Design the foot of a bench stand that holds an ultrasonic head over a sample vial. Positions are from the probe's axis and the bench.

- A Ø12.7 mm upright stands 65 mm behind the axis. Its shoulder sits 29 mm above the bench, and below it is an M10 × 1.5 thread, 20 mm long with the first 3 mm relieved.
- A loose vial, Ø28 × 95 mm, stands under the probe, whose tip can be raised to 147 mm.
- Everything on the base weighs 0.7 kg. Of this, 0.33 kg can be swung round the upright until it hangs 65 mm to one side.
- Even then, a sideways pull of 2.5 N at 483 mm height must not tip the stand.
- Samples spill on it, and it is wiped clean.
- Yearly need: 1,500, at low cost. It may have tooling of its own.

Weight and width keep this stand upright, so the base is cast iron, 149 mm wide and 203 mm long. Its 183 cm³ weigh 1.3 kg, which brings the stand to 2.0 kg. With the load swung aside it tips at (19.9 N × 74.5 − 3.2 N × 65) / 483 = 2.6 N. That is little to spare; in aluminium it would tip at about 1.4 N.

Milling it from a 149 × 203 × 29 mm block, 877 cm³, would turn more than three quarters into swarf. It is sand cast instead, hollow below, with a 5 mm top, walls of about 5.5 mm, 5° draft and filleted corners. Paint covers the iron.

The top is flat for the vial. Arches in all four sides leave only the corners on the bench.

A collar rises 10 mm to the upright's shoulder. It is cast 1.5 mm too tall and then faced, to seat the shoulder squarely. A pad beneath lengthens the tapped hole to 22 mm, enough for the whole thread.

CAD program (build123d, mm):

```python
"""Base."""

from build123d import *

BASE_W, BASE_FRONT, BASE_BACK, BASE_H, BASE_R, BASE_DRAFT = 149, -108, 95, 19, 5, 5
BASE_FOOT, BASE_ARCH, BASE_BOW, BASE_RAMP, BASE_EDGE = 27, 7, 2, 4, 1.5
BASE_WALL, BASE_PAD_D, CAST_STOCK = 5, 28, 1.5  # hollow underside
ROD_Y = 65
COLLAR_D = 14.5
COLLAR_H = 10
ROD_THREAD = 10
UP = (Align.CENTER, Align.CENTER, Align.MIN)


def across(y):
    """The upright plane at y, drawn on in x and z; its normal points to the front."""
    return Plane.XZ.offset(-y)


def rims(part, d, z):
    """The round edges of that diameter at that height."""
    return [e for e in part.edges().filter_by(GeomType.CIRCLE) if abs(e.radius - d / 2) < 1e-3 and abs(e.arc_center.Z - z) < 1e-3]


BASE_L, BASE_MID = BASE_BACK - BASE_FRONT, (BASE_BACK + BASE_FRONT) / 2
ROD_Z = BASE_H + COLLAR_H


def base_block():
    with BuildPart() as part:
        with BuildSketch(), Locations((0, BASE_MID)):
            RectangleRounded(BASE_W, BASE_L, BASE_R)
        extrude(amount=BASE_H, taper=BASE_DRAFT)
        fillet(part.edges().group_by(Axis.Z)[-1], BASE_EDGE)
    return part.part


machined = True

with BuildPart() as hollow:  # with a pad under the rod
    with BuildSketch() as cells:
        with Locations((0, BASE_MID)):
            Rectangle(BASE_W - 2 * BASE_WALL - 1, BASE_L - 2 * BASE_WALL - 1)
        fillet(cells.vertices(), BASE_WALL)
    extrude(amount=BASE_H - BASE_WALL, taper=BASE_DRAFT)
    fillet(hollow.edges().group_by(Axis.Z)[-1], 3)
    with Locations((0, ROD_Y, BASE_ARCH)):
        Cone(BASE_PAD_D / 2 - 1, BASE_PAD_D / 2 + 1, BASE_H - BASE_ARCH, align=UP, mode=Mode.SUBTRACT)
    fillet([e for e in hollow.edges().group_by(Axis.Z)[-1] if e.geom_type == GeomType.CIRCLE and e.is_closed], 3)
with BuildPart() as part:
    add(base_block())
    for plane, span, bow in ((across(BASE_BACK + 1), BASE_W, 0), (Plane.YZ.shift_origin((0, BASE_MID, 0)).offset(-BASE_W), BASE_L, BASE_BOW)):  # the arches between the feet
        foot, crown = span / 2 - BASE_FOOT, span / 2 - BASE_FOOT - BASE_RAMP
        with BuildSketch(plane) as arch:
            with BuildLine():
                legs = Polyline((-crown, BASE_ARCH), (-foot, 0), (-foot, -1), (foot, -1), (foot, 0), (crown, BASE_ARCH), close=not bow)
                if bow:
                    ThreePointArc(legs @ 0, (0, BASE_ARCH + bow), legs @ 1)
            make_face()
            fillet(arch.vertices().group_by(Axis.Y)[-1], 4)
        extrude(amount=2 * BASE_W, mode=Mode.SUBTRACT)
    add(hollow.part, mode=Mode.SUBTRACT)
    with BuildSketch(Plane.XY.offset(BASE_H)), Locations((0, ROD_Y)):
        Circle(COLLAR_D / 2 + 0.3)
    extrude(amount=COLLAR_H + (0 if machined else CAST_STOCK), taper=1.5)
    fillet(rims(part, COLLAR_D + 0.6, BASE_H), 2)
    if machined:
        with Locations((0, ROD_Y, ROD_Z)):
            Hole(ROD_THREAD / 2)

result = part.part
```
